Inside a spacecraft's transport base, a rectangular frame carries the craft on four shock mounts. This is the beam at the front and the back of that frame, two a year. Two side beams of 100 x 140 mm section, standing on edge, butt against its inner face 660 mm either side of the middle and each bring 2.7 kN down. It rests on mounts 600 mm either side of the middle, through welded plates 190 mm long and 100 mm wide. The beam's centre line lies 800 mm from the base's centre, and the finished frame is lowered through a round opening of 1,215 mm radius.

The loads arrive only 60 mm outboard of the mounts, so bending is slight: 2.7 kN × 60 mm = 0.16 kN m, about 2 MPa in the section I choose. Strength therefore doesn't set the size; the joints do.

I use the side beams' own section, a 100 × 140 box with 5 mm walls, standing on edge. The frame's top and bottom then come out flush. Between its 10 mm corner radii the beam's inner face is flat for 120 mm, so each side beam is welded down its two upright sides, 120 mm each. At its top and bottom walls the rounding leaves a gap of 1.3 to 10 mm, which stays unwelded. With a 3 mm throat the two welds see 2.7 kN / (2 × 120 × 3 mm²) = 4 MPa in shear, and 9 MPa in bending from the 50 mm between them and the beam's centre line, which is little even for welded 6061. The 100 mm width also matches the mount plates.

Cut 1,420 mm long, the beam ends flush with the outer faces of the side beams. Its far corners are at a radius of √(710² + 850²) = 1,108 mm and pass the opening with 107 mm to spare. It is 6061-T6 stock, sawn square, with no holes.

CAD program (OpenSCAD, mm):

```openscad
// Cross beam, drawn upright: z runs along it from one end, 710 mm from its middle; x is its width and y its height.

$fn = 96;

BOX_WALL = 5;
BEAM_W = 100;
BEAM_H = 140;
BEAM_X = 660;
width = BEAM_W;
height = BEAM_H;
wall = BOX_WALL;
length = 2 * BEAM_X + BEAM_W;

module rounded_rectangle(w, h, r) {
    offset(r = r)
        square([w - 2 * r, h - 2 * r], center = true);
}

linear_extrude(height = length)
    difference() {
        rounded_rectangle(width, height, 2 * wall);
        rounded_rectangle(width - 2 * wall, height - 2 * wall, wall);
    }
```
